We need the lid over the electronics bay of a crop-spraying drone. It lives in sun and pesticide and gets hosed down (IP65). 3,000 a year.

Datum: the top of the frame's rim, at the craft's centre; x right, y forward, z up. The frame's outer corners, right half, are (58, -165), (138, -85), (128, -15), (139, 84) and (58, 165); the left mirrors it. Round the tail, out to x = 90, the rim is set in by 2.5 mm, so that the lid can lap over it there. The frame's walls lean in by 1° on their way down; they are 3 mm thick at the rim, and the ribs between them end at z = -5.

Foam, 3 mm thick and 3.3 mm wide, is stuck on the rim and wants 1 mm of squeeze. Eight posts, 8.3 mm across with M3 inserts, stand at (±48, ±146) and (±123, ±74), their tops at z = 2. Each takes an M3 x 16 cap screw with a sealing washer, 6 mm across and 0.5 mm thick. A controller stack, 100 x 100 mm in the middle, reaches z = 37. The lid comes off for every arm repair, so it must find its place by itself.

Sun decides the material: ASA keeps its colour and toughness outdoors. At this size a single injection moulding with a straight pull does it, with walls of about 2 mm, thicker above the tail's set-in rim, and a roof of 2.5 mm, measured upright; square to the ridges' steep outer flanks that leaves about 1.6 mm.

- The lid's edge lies at z = 2, level with the posts. They stop it there, so the foam is always squeezed by 1 mm, however hard the screws are turned.
- The crown rises to z = 53, which clears the controller. Two ridges run along the roof.
- Six guide ribs reach 5.5 mm below the edge, inside the foam, and lead the lid onto it.
- The screw holes are slots of 3.4 x 4.2 mm that point at the centre, because lid and frame shrink differently. The wells above are 7.2 mm across, so that head and washer can follow.
- At the tail a skirt hangs 32 mm over the set-in rim.
- Inside corners are rounded to 1.2 mm.

CAD program (CadQuery, mm):

```python
"""Canopy. Heights count from the ground: the top of the frame's rim, z = 0 in the brief, lies at 538 here."""

import math
import cadquery as cq

DRAFT = 1.0  # walls and bosses of mouldings
RIB_DRAFT = 0.6  # ribs and cored holes
INSIDE_R = 1.2  # inside corners of the centre frame and the canopy
M3_CLEAR = 3.4
M3_SLOT = 4.2  # length of the slots that take up the shrinkage between two mouldings
CORNERS = [(1, 1), (-1, 1), (-1, -1), (1, -1)]
BODY_TOP = 538
BODY_KNEE = 500
RIB_TOP = 533
PLAN = [(58, -165), (138, -85), (128, -15), (139, 84), (58, 165)]  # right half, from the tail
RIM = [(57, -162.5), (90.25, -129.25), (92, -131), *PLAN[1:]]  # set in where the canopy's skirt hangs
NOSE_SCREW, SIDE_SCREW = (48, 146), (123, 74)
CANOPY_SCREWS = [(s * x, t * y) for x, y in (NOSE_SCREW, SIDE_SCREW) for s, t in CORNERS]
FOAM, FOAM_SQUEEZE, FOAM_WIDTH = 3, 1, 3.3  # closed-cell EPDM, self-adhesive, on the frame's rim
CANOPY_RIM, CANOPY_WALL, CANOPY_SEAT, SKIRT_Z = BODY_TOP + FOAM - FOAM_SQUEEZE, 2.1, 549, 508
GUIDE_SIDES, GUIDE_TIP = (3, 4, 6, 8, 9, 13), 534.5  # the sides of the rim that have a guide rib, and how low it reaches
CANOPY_EDGE = 146
CANOPY_WELL, CANOPY_BOSS = 7.2, 10.5  # the well lets screw and washer shift along their slot, which points at the centre
CANOPY_ROWS = [  # y, crown height, then (x, z) of valley, ridge and foot of the ridge, and height at the edge
    (-172, 548.5, (32, 548.5), (78, 548), (116, 544), 541),
    (-145, 561.5, (38, 561), (86, 560.5), (118, 553), 548),
    (-118, 572.5, (44, 570.5), (89, 571), (116, 560), 554),
    (-80, 583, (48, 580), (82, 580), (110, 565), 555.5),
    (-15, 591, (46, 587.5), (73, 587), (102, 567), 555),
    (40, 591, (43, 587.5), (69, 587), (97, 565), 550),
    (85, 584, (40, 581), (66, 581), (93, 560), 545.5),
    (128, 571, (36, 569), (60, 568.5), (88, 554), 543),
    (172, 550, (30, 549.5), (54, 549), (84, 544), 540),
]


def lean(length, draft=DRAFT):
    """How far a drafted wall moves sideways over that length."""
    return abs(length) * math.tan(math.radians(draft))


def rectangle(x0, x1, y0, y1):
    return [(x0, y0), (x1, y0), (x1, y1), (x0, y1)]


def both_sides(half):
    """A whole outline from its right half, which runs from the rear to the front."""
    return [*half, *((-x, y) for x, y in reversed(half))]


def inset(outline, by):
    """An anticlockwise outline with its sides moved inward."""
    corners = []
    for k, at in enumerate(outline):
        a = (cq.Vector(*at) - cq.Vector(*outline[k - 1])).normalized()
        b = (cq.Vector(*outline[(k + 1) % len(outline)]) - cq.Vector(*at)).normalized()
        corner = cq.Vector(*at) + (b - a) * (by / a.cross(b).z)
        corners.append((corner.x, corner.y))
    return corners


def faceted(*levels, plane=cq.Plane.XY()):
    """A loft with flat faces through levels of (outline, z)."""
    rings = [[plane.toWorldCoords((x, y, z)) for x, y in outline] for outline, z in levels]
    walls = [(a[k - 1], a[k], b[k], b[k - 1]) for a, b in zip(rings, rings[1:]) for k in range(len(a))]
    faces = [cq.Face.makeFromWires(cq.Wire.makePolygon(corners, close=True)) for corners in (rings[0], rings[-1], *walls)]
    return cq.Workplane(obj=cq.Solid.makeSolid(cq.Shell.makeShell(faces)).fix())


def drafted(outline, z0, z1, draft=DRAFT):
    """An outline drawn at z0 and extruded to z1; it narrows by the draft on its way."""
    return faceted((outline, z0), (inset(outline, lean(z1 - z0, draft)), z1))


def peg(d, z0, z1, at):
    """A boss or a cored hole, d across at z0, that widens by the draft up to z1."""
    return cq.Solid.makeCone(d / 2, d / 2 + lean(z1 - z0), z1 - z0, cq.Vector(*at, z0))


def screw_slot(z0, z1, at, angle):
    """A cored slot for an M3 screw, at that angle to x; it widens by the draft toward z1."""
    spread = 2 * lean(z1 - z0, RIB_DRAFT)
    return (
        cq.Workplane("XY", origin=(*at, z0))
        .slot2D(M3_SLOT, M3_CLEAR, angle)
        .workplane(offset=z1 - z0)
        .slot2D(M3_SLOT + spread, M3_CLEAR + spread, angle)
        .loft(ruled=True)
    )


def canopy_dome(drop=0):
    """All that lies under the canopy's crown, its two ridges and its wings."""
    steps = [43, 73, 82, 94, 103, 125, 146]
    sections = []
    for y, crown, valley, ridge, foot, edge in CANOPY_ROWS:
        wide, high = foot[0] - ridge[0], ridge[1] - foot[1]
        half = [valley, ridge, (ridge[0] + 0.3 * wide, ridge[1] - 0.2 * high), (ridge[0] + 0.7 * wide, ridge[1] - 0.75 * high), foot,
                ((foot[0] + CANOPY_EDGE) / 2, 0.45 * foot[1] + 0.55 * edge), (CANOPY_EDGE, edge)]
        line = [(x, z - drop) for x, z in (*((-x, z) for x, z in reversed(half)), (0, crown), *half)]
        section = (
            cq.Workplane("XZ", origin=(0, y, 0))
            .spline(line, parameters=[*(-v for v in reversed(steps)), 0, *steps])
            .lineTo(CANOPY_EDGE, BODY_KNEE)
            .lineTo(-CANOPY_EDGE, BODY_KNEE)
            .close()
        )
        sections.append(section.val())
    return cq.Workplane(obj=cq.Solid.makeLoft(sections))


def canopy_guides():
    """Ribs that reach down inside the frame's rim and lead the canopy's edge onto the gasket."""
    rim, guides, clear = both_sides(RIM), [], FOAM_WIDTH + 0.3
    for k in GUIDE_SIDES:
        a, b = cq.Vector(*rim[k]), cq.Vector(*rim[(k + 1) % len(rim)])
        plane = cq.Plane(origin=(a + b) * 0.5, xDir=b - a, normal=(0, 0, 1))
        guides.append(faceted((rectangle(-0.6, 0.6, clear + 1.5, 9), GUIDE_TIP), (rectangle(-0.65, 0.65, clear, 9.2), BODY_TOP - 1),
                              (rectangle(-0.7, 0.7, clear - 0.1, 9.4), BODY_TOP + FOAM + 0.3), (rectangle(-0.72, 0.72, 1, 9.5), BODY_TOP + FOAM + 1),
                              (rectangle(-1, 1, 1, 11), 570), plane=plane))
    return guides


plan, rim, top = both_sides(PLAN), both_sides(RIM), 600
knee, tail = RIM[2][1] - 1, PLAN[0][1] + 2

# outer shape
canopy = (
    drafted(inset(plan, -lean(CANOPY_RIM - SKIRT_Z)), SKIRT_Z, top)
    .edges().filter(lambda e: e.BoundingBox().zlen > 50).fillet(5)
    .intersect(canopy_dome())
    .faces(">Z").edges().fillet(2.5)
)

# the room inside, around the screw bosses; its roof and its outward corners are rounded
room_plan = inset(rim, CANOPY_WALL - 0.2)
room = drafted(room_plan, RIB_TOP, top).intersect(canopy_dome(CANOPY_WALL + 0.4))
for at in CANOPY_SCREWS:
    room = room.cut(cq.Workplane(obj=peg(CANOPY_BOSS, RIB_TOP, top, at)))
outward = [room_plan[k] for k in (0, 2, 3, 5, 6, 7, 8, 10, 11, 13)]
uprights = room.edges().filter(
    lambda e: e.BoundingBox().zlen > 5 and any(math.dist((e.Center().x, e.Center().y), corner) < 1 for corner in outward)
)
room = room.faces(">Z").edges().add(uprights).fillet(INSIDE_R)
canopy = canopy.cut(room).cut(drafted(inset(plan, CANOPY_WALL), CANOPY_RIM, BODY_KNEE, -DRAFT))

# the skirt hangs at the tail only
canopy = canopy.cut(
    cq.Workplane("YZ")
    .polyline([(tail - 1.1, SKIRT_Z - 1), (200, SKIRT_Z - 1), (200, CANOPY_RIM), (knee, CANOPY_RIM)])
    .close()
    .extrude(160, both=True)
)

# guide ribs
under_skin = canopy_dome(1)
for guide in canopy_guides():
    canopy = canopy.union(guide.intersect(under_skin))

# wells and slots for the screws
for x, y in CANOPY_SCREWS:
    canopy = canopy.cut(cq.Workplane(obj=peg(CANOPY_WELL, CANOPY_SEAT, top, (x, y))))
    canopy = canopy.cut(screw_slot(CANOPY_SEAT, BODY_TOP, (x, y), math.degrees(math.atan2(y, x))))

result = canopy
```
